- Lower half of a toy's hand-held remote; 200,000 a year.
- Datum: the middle of its underside, y forward, z up.
- The upper half meets it at z 6.7 on a rounded outline, 35 x 55 mm.
- Circuit board: underside at z 4.0, 0.8 mm thick, with 2 mm screw holes at (±8.5, −3.3). The upper half has bosses for 1.7 x 6 mm screws above them. Keys sit on the board at (±6, 11.5).
- A rocking thumb pad has 1.6 mm pins on a fore-and-aft axis at z 13.2, to be carried at y 2.4 and 22.1. The board leaves room there.
- Two 3 mm lamps look forward at x ±6.2, z 6.7. A switch knob leaves on the left at y 0.6 and travels ±1.5 mm.
- The cell cover above is held by a 10 mm screw at (0, −22.6), with a 1.7 mm thread and a 1.2 mm neck. It must stay with the remote when undone. Only the last 4.5 mm are threaded, of which 4.1 mm grip the cover's boss, from z 11 up. The upper half's boss round this screw ends at z 6.3.
- The upper half's cell trough hangs into the tray: a half-round of 7.1 mm radius about y −13.8, z 10.6, out to x ±10.8, so its lowest point is at z 3.5. The contacts' solder tabs, at x ±9.6, reach down to z 1.6.
- Load: 15 N from a thumb.

The thumb's 15 N should go straight to the table or palm. So two 2.2 mm posts rise from the floor to z 12.35 and carry the pad's pins, and two short rests stand under the board exactly below the keys.

It is a moulded ABS tray with a 1.2 mm floor and 1.4 mm walls. The seam runs through the lamps' middles, so each port is a half-round notch that needs no slide; the knob's opening is cut down from the same edge.

Screw heads sink into wells from below. At (±8.5, −3.3) each tower ends at the board's underside, so one screw clamps base, board and upper half together.

The cover's screw passes a 1.4 mm hole. Its thread is driven through once and the neck then runs free, so the screw cannot drop out. Two tabs at the sides rise 1.3 mm over the seam and line up the halves.

The model, in CadQuery:

```python
"""Remote base."""

import math
import cadquery as cq

WALL = 1.4
FLOOR = 1.2
DRAFT = 1.0
CLEAR_D = 2.0
WELL_D = 3.8
TOWER_D = 5.8
CAPTIVE_L = 10
CAPTIVE_GRIP = 4.1
KEEP_D = 1.4
BOARD_T = 0.8
REMOTE, REMOTE_SIDE, REMOTE_CORNER = (35, 55), 18.3, 7
REMOTE_SEAM = 6.7
DECK_Z = 11
PAD_AXIS_Z = 13.2
PAD_PIN_D = 1.6
PAD_POSTS, PAD_POST_D = (2.4, 22.1), 2.2
KEY_X = 6
KEY_Y = 11.5
EMITTER_X = 6.2
EMITTER_TIP_Y = 27.4
CHANNEL_AT = (-14.2, 0.6)
CHANNEL_TRAVEL = 1.5
REMOTE_BAY_Y = -13.8
REMOTE_SCREW = (8.5, -3.3)
COVER_SCREW_Y = -22.6
COVER_TOWER_Z = DECK_Z + CAPTIVE_GRIP - CAPTIVE_L + FLOOR
REMOTE_BOARD_Z = 4


def lean(length, angle=DRAFT):
    return abs(length) * math.tan(math.radians(angle))


def post(x, y, root, end, d, draft=DRAFT):
    """A round boss or core from its root up to its free end, where it is d across."""
    height = end - root
    return cq.Solid.makeCone(d / 2 + lean(height, draft), d / 2, height, cq.Vector(x, y, root))


def block(xs, ys, root, end):
    """An upright rib or core from the height root to its free end, where it has the sizes xs and ys."""
    (x0, x1), (y0, y1) = sorted(xs), sorted(ys)
    g = lean(end - root)
    return (
        cq.Workplane("XY", origin=((x0 + x1) / 2, (y0 + y1) / 2, root))
        .rect(x1 - x0 + 2 * g, y1 - y0 + 2 * g)
        .workplane(offset=end - root)
        .rect(x1 - x0, y1 - y0)
        .loft(ruled=True)
    )


def about(middle, half):
    return middle - half, middle + half


def remote_outline(z, inset):
    half, sag = REMOTE[0] / 2, REMOTE[1] / 2 - REMOTE_SIDE
    r = (half**2 + sag**2) / (2 * sag)
    x, end = half - inset, REMOTE[1] / 2 - inset
    y = end - (r - inset) + math.sqrt((r - inset) ** 2 - x**2)
    outline = (
        cq.Workplane("XY", origin=(0, 0, z))
        .moveTo(x, -y)
        .lineTo(x, y)
        .threePointArc((0, end), (-x, y))
        .lineTo(-x, -y)
        .threePointArc((0, -end), (x, -y))
        .close()
        .val()
    )
    return outline.fillet2D(REMOTE_CORNER - inset, outline.Vertices())


def remote_body(*rows):
    return cq.Workplane(obj=cq.Solid.makeLoft([remote_outline(z, inset) for z, inset in rows], True))


def emitter_ports():
    return (
        cq.Workplane("XZ", origin=(0, EMITTER_TIP_Y - 4.2, REMOTE_SEAM))
        .pushPoints([(EMITTER_X, 0), (-EMITTER_X, 0)])
        .circle(1.65)
        .extrude(-6)
    )


def channel_notch():
    return block(about(-REMOTE[0] / 2, WALL + 1), about(CHANNEL_AT[1], CHANNEL_TRAVEL + 1.15), REMOTE_SEAM + 1, REMOTE_BOARD_Z + BOARD_T - 0.1)


def remote_screws():
    """x, y, the height at which the base carries what is screwed to it, and the screw's hole. The cover's screw stays in the base."""
    return [(side * REMOTE_SCREW[0], REMOTE_SCREW[1], REMOTE_BOARD_Z, CLEAR_D) for side in (1, -1)] + [(0, COVER_SCREW_Y, COVER_TOWER_Z, KEEP_D)]


def make_remote_base():
    base = remote_body((0, lean(REMOTE_SEAM)), (REMOTE_SEAM, 0)).faces("<Z").edges().fillet(1.5)
    base = base.cut(remote_body((FLOOR, WALL + lean(REMOTE_SEAM)), (REMOTE_SEAM, WALL)))
    # Towers, the pad's fulcrums, the board's rests and two guides for the top
    for x, y, top, _ in remote_screws():
        base = base.union(post(x, y, FLOOR, top, TOWER_D - 0.3))
    for y in PAD_POSTS:
        base = base.union(post(0, y, FLOOR, PAD_AXIS_Z - PAD_PIN_D / 2 - 0.05, PAD_POST_D, 0.6))
    for side in (1, -1):
        base = base.union(post(side * KEY_X, KEY_Y, FLOOR, REMOTE_BOARD_Z, 1.8))
    inner = REMOTE[0] / 2 - WALL
    for side in (1, -1):
        base = base.union(block((side * (inner - 1.2), side * (inner + 0.4)), about(REMOTE_BAY_Y, 2), FLOOR, REMOTE_SEAM))
        base = base.union(block((side * (inner - 1.15), side * (inner - 0.15)), about(REMOTE_BAY_Y, 1.9), REMOTE_SEAM, REMOTE_SEAM + 1.3))
    base = base.cut(channel_notch()).cut(emitter_ports())
    for x, y, top, hole in remote_screws():
        base = base.cut(post(x, y, -1, top - FLOOR, WELL_D - 0.3, 0.6))
        base = base.cut(cq.Workplane("XY").center(x, y).circle(hole / 2).extrude(top + 1))
    return base


result = make_remote_base()
```
